This gear takes a micro servo's drive from the motor to the next wheel, running free on a fixed 1.2 mm steel pin. Heights are from the deck. On one side, 5.8 mm away, a nine-tooth motor pinion (module 0.2, shift +0.4, tip 2.32 mm) spans -0.3 to 1.7 mm; the step is 5.44:1. On the other, 6.2 mm away, a 49-tooth wheel (module 0.2, shift -0.4, tip 10.04 mm) lies between 1.25 and 2.25 mm; that step is 3.77:1. Pressure angle is 20 degrees. Under that wheel stands a collar 2 mm across and 1.2 mm high. A fixed boss ends at 0.15 mm below this gear, another gear starts at 2.55 mm above it, and the housing leaves 5.3 mm radius. It passes 2.3 mN m at stall and turns at 5,350 rpm without load at 4.8 V, greased. Make 300,000 a year.

The two ratios fix a 49-tooth wheel with a 13-tooth pinion above it, moulded as one piece so that no joint has to carry torque. At the pinion the load is 2.3 mN m / 1.3 mm = 1.8 N, light enough for nylon.

The wheel is 10.04 mm across. It passes the neighbouring collar by 0.18 mm and the housing by 0.28 mm. Its face is 0.8 mm, from 0.2 to 1.0 mm above the deck, which leaves 0.25 mm under the next wheel. The whole gear is 2.3 mm high, with 0.05 mm play at each end.

The bore is 1.23 mm on the 1.2 mm pin, and 0.5 mm of material remains between it and the pinion's roots. The pinion's teeth are chamfered on top, to help the next wheel into mesh.

The mould's gate sits in a well 0.3 mm deep under the wheel, so its stub can't touch the deck.

CAD program (FreeCAD, mm):

```python
"""Gear 1, drawn from the wheel's underside, which lies 0.2 mm above the deck."""

import math
import FreeCAD as App
import Part
from FreeCAD import Vector

LEAD_IN = 0.15
FINE = 0.2
FINE_WHEEL = (FINE, 49, -0.4, 10.04)  # the next wheel has the same teeth
PINION_1 = (FINE, 13, 0.4, 3.16)
PRESSURE_ANGLE, BACKLASH, CLEARANCE = 20, 0.03, 0.06  # the last lies under the mate's tips
GATE_R, GATE_WELL_D, GATE_WELL_DEPTH = 2.3, 1.2, 0.3  # a well under the wheel sinks the gate's stub
GEAR_1_Z, GEAR_1_FACE = 0.2, 0.8
GEAR_3_Z = 2.55
SNUG = 0.05
RUNNING_PLAY = 0.03
PIN_D = 1.2


def polar(radius, angle):
    return Vector(radius * math.cos(angle), radius * math.sin(angle), 0)


def gear_outline(module, teeth, shift, tip_d, phase=0):
    """Involute spur teeth with full round roots; the first stands `phase` pitches from +X."""
    alpha, pitch = math.radians(PRESSURE_ANGLE), 2 * math.pi / teeth
    base, root, tip = module * teeth / 2 * math.cos(alpha), module * (teeth / 2 - 1 + shift) - CLEARANCE, tip_d / 2
    foot = max(base, root + module / 4)

    def half_tooth(radius):
        roll = math.acos(base / radius)
        on_pitch_circle = (math.pi / 2 + 2 * shift * math.tan(alpha) - BACKLASH / 2 / module) / teeth
        return on_pitch_circle + (math.tan(alpha) - alpha) - (math.tan(roll) - roll)

    edges = []
    for k in range(teeth):
        middle = (k + phase) * pitch
        rising, falling = ([polar(r, middle + side * half_tooth(r)) for r in (foot, (foot + tip) / 2, tip)] for side in (-1, 1))
        edges.append(Part.Arc(*rising).toShape())
        edges.append(Part.LineSegment(rising[-1], falling[-1]).toShape())
        edges.append(Part.Arc(*reversed(falling)).toShape())
        edges.append(Part.Arc(falling[0], polar(root, middle + pitch / 2), polar(foot, middle + pitch - half_tooth(foot))).toShape())
    return Part.Face(Part.Wire(edges))


def tooth_lead_in(tip_d, z):
    """The ring that chamfers a pinion's teeth at their upper end, where the next wheel drops into mesh."""
    inner = Vector(tip_d / 2 - LEAD_IN, 0, z)
    lower = Vector(tip_d / 2 + LEAD_IN, 0, z - 2 * LEAD_IN)
    outer = Vector(tip_d / 2 + LEAD_IN, 0, z)
    profile = Part.Face(Part.makePolygon([inner, lower, outer, inner]))
    return profile.revolve(Vector(0, 0, 0), Vector(0, 0, 1), 360)


wheel = FINE_WHEEL
face = GEAR_1_FACE
pinion = PINION_1
height = GEAR_3_Z - GEAR_1_Z - SNUG
spindle_d = PIN_D

gear = gear_outline(*wheel).extrude(Vector(0, 0, face))
pinion_outline = gear_outline(*pinion).translated(Vector(0, 0, face))
gear = gear.fuse(pinion_outline.extrude(Vector(0, 0, height - face))).removeSplitter()
gear = gear.cut(tooth_lead_in(pinion[-1], height))

bore_r = (spindle_d + RUNNING_PLAY) / 2
gear = gear.cut(Part.makeCylinder(bore_r, height))
gear = gear.cut(Part.makeCone(bore_r + LEAD_IN, bore_r, LEAD_IN))
gear = gear.cut(Part.makeCone(GATE_WELL_D / 2, (GATE_WELL_D - GATE_WELL_DEPTH) / 2, GATE_WELL_DEPTH, Vector(GATE_R, 0, 0)))

result = gear
Part.show(result)
```
